One axis of a nanopositioner must turn a piezo stack's 20 µm into 110 µm at right angles, without play, from -20 to 80 °C; 1,800 are needed a year. With x along the stack and z up from the seat plane, and the drive at mid-travel, the 5 x 5 mm stack, 6.2 mm wide over its solder joints, with its shim and hinged seat fills x = -15.8 to 6.3 at z = 2.8, hinges at x = 4.4, rests against a floor at z = 5.7 and pushes with up to 420 N. Two rods, 2.6 mm across flats, end at (-11.2, ±6.5, 8.5), held by M1.6 screws with 3 mm heads that 25 N springs of 3 mm diameter push upward; M2 fixings come from below at (-16.5, ±5.5) and (-2.5, ±6.5), M1.6 stop screws at (-6.7, ±6.5), an 8 x 9 mm sensor plate is bonded at x = -14.5 with its back at z = 9.92 and a lead soldered to that back at x = -17, and a platform face at z = 10 must land after 0.13 mm, all within x = -20 to 10 and 20 mm of width.

Play is ruled out, so body, pivot and lever are one piece. The pivot sits straight above the seat's hinge, at z = 5.15. Its arms are then 2.35 and 15.6 mm, a ratio of 6.6, which gives 133 µm before elastic losses and, at 5.6 to 1, 112 µm after them.

Two leaves, 0.3 mm thick and 5.1 mm wide, lie on either side of the stack's pocket, so the lever swings without twisting. At 420 N they see 420 / 3.06 = 137 MPa of tension, which leaves room for bending in 17-4PH aged to H900. This steel also grows less against the ceramic than aluminium would.

A land at z = 9.87 carries the sensor plate and stops the platform on both sides of it. A shoulder at z = 2.5 catches the stop screws' heads. A 2.64 mm groove keys the rods' flats.

The block is milled, drilled and tapped while solid, then aged and ground. Wire cuts the 0.4 mm slots last, so the leaves never feel a cutter, and every cut runs straight through from side to side.

The model, in build123d:

```python
"""Lever frame. Body, pivot leaves and bell crank in one piece. The two leaves lie far apart and guide the crank."""

from build123d import *

SMALL = 1.6
MEDIUM = 2
REACH = 10
FRAME_X, FRAME_W, FRAME_H = (-19.6, 8.6), 18, 9.2
FRAME_SIDE = [(FRAME_X[0], 6.6), (-13, FRAME_W / 2), (7.2, FRAME_W / 2), (FRAME_X[1], 5)]
STACK_L = 18
SEAT_L = 3.8
SHIM_T = 0.3
SLOT, LEVER_Z, LEVER_TIP = 0.4, 5.7, -13.4
PIVOT_X, PIVOT_T, PIVOT_L, PIVOT_R = 4.4, 0.3, 1.4, 0.4
HEAD_CLEAR, HEEL, BROW = 0.3, (1.8, 0.7), 2
POCKET_W, POCKET_R = 7.8, 1.1
ROD_X, CHEEK_Y = -11.2, 6.5
FIX_AT, FIX_DEPTH = [(-16.5, 5.5), (-2.5, CHEEK_Y)], 3.7
PIVOT_Z = LEVER_Z - SLOT - PIVOT_T / 2
STACK_X = PIVOT_X - SEAT_L / 2 - STACK_L
POCKET = (STACK_X - SHIM_T, PIVOT_X + SEAT_L / 2, -POCKET_W / 2, POCKET_W / 2, POCKET_R)
RODS = [(ROD_X, y) for y in (-CHEEK_Y, CHEEK_Y)]
FIXINGS = [(x, s * y) for x, y in FIX_AT for s in (-1, 1)]
PUSH_GAP, LAND_X = 0.13, (-16.2, LEVER_TIP - SLOT)
LAND_Z = REACH - PUSH_GAP
STOP_X = -6.7
STOP_Z = 2.5
STOP_HOLE = 2.2
STOPS = [(STOP_X, y) for y in (-CHEEK_Y, CHEEK_Y)]
ROD_Z = 8.5
KEY_W = 2.64
LEVER_SCREW_HOLE = 1.7
LEVER_SCREW_Z = 7.7
SPRING_HOLE = 3.6
SPRING_CUP = 3.1
LEAD_STEP_Z = 7.5
LOW = (Align.MIN, Align.MIN)


def span(x0, x1, y0, y1, radius=0):
    """A rectangle given by its sides."""
    with BuildSketch(mode=Mode.PRIVATE) as area:
        with Locations((x0, y0)):
            Rectangle(x1 - x0, y1 - y0, align=LOW)
        if radius:
            fillet(area.vertices(), radius)
    return area.sketch


def both_sides(side):
    """The corners of an outline that is symmetric about x."""
    return [*side, *[(x, -y) for x, y in reversed(side)]]


def frame_cuts():
    """The wire's cuts: step for the sensor plate's lead, key groove, tip, long slot, both sides of the pivot, head."""
    left, right = PIVOT_X - PIVOT_L / 2, PIVOT_X + PIVOT_L / 2
    under, over = -1, REACH + 1
    return [
        (FRAME_X[0] - 1, LAND_X[0], LEAD_STEP_Z, over, PIVOT_R),
        (ROD_X - KEY_W / 2, ROD_X + KEY_W / 2, ROD_Z, over, 0),
        (LAND_X[1], LEVER_TIP, LEVER_Z - SLOT, over, 0),
        (LAND_X[1], PIVOT_X, LEVER_Z - SLOT, LEVER_Z, 0),
        (left, right, LEVER_Z - SLOT, LEVER_Z + 0.5, PIVOT_R),
        (left, right, under, PIVOT_Z - PIVOT_T / 2, PIVOT_R),
        (PIVOT_X, FRAME_X[1] + 1, under, HEAD_CLEAR, 0),
    ]


start, end = FRAME_X
with BuildPart() as frame:
    with BuildSketch(Plane.XZ):
        Polygon((start, HEEL[1]), (start + HEEL[0], 0), (end, 0), (end, FRAME_H - BROW), (end - BROW, FRAME_H),
                (start, FRAME_H), align=None)
        add(span(*LAND_X, FRAME_H, LAND_Z))
        for cut in frame_cuts():
            add(span(*cut), mode=Mode.SUBTRACT)
    extrude(amount=FRAME_W, both=True)
    with BuildSketch():
        Polygon(*both_sides(FRAME_SIDE), align=None)
    extrude(amount=REACH, mode=Mode.INTERSECT)
    with BuildSketch():
        add(span(*POCKET))
    extrude(amount=LEVER_Z, mode=Mode.SUBTRACT)
    with Locations(RODS):
        Hole(SPRING_HOLE / 2, LEVER_Z - SLOT / 2)
        Hole(SPRING_CUP / 2, LEVER_SCREW_Z)
        Hole(LEVER_SCREW_HOLE / 2)
    with Locations(FIXINGS):
        Hole(MEDIUM / 2, FIX_DEPTH)
    with Locations(STOPS):
        Hole(SPRING_HOLE / 2, STOP_Z)
        Hole(STOP_HOLE / 2, LEVER_Z - SLOT / 2)
        Hole(SMALL / 2)

result = frame.part
```
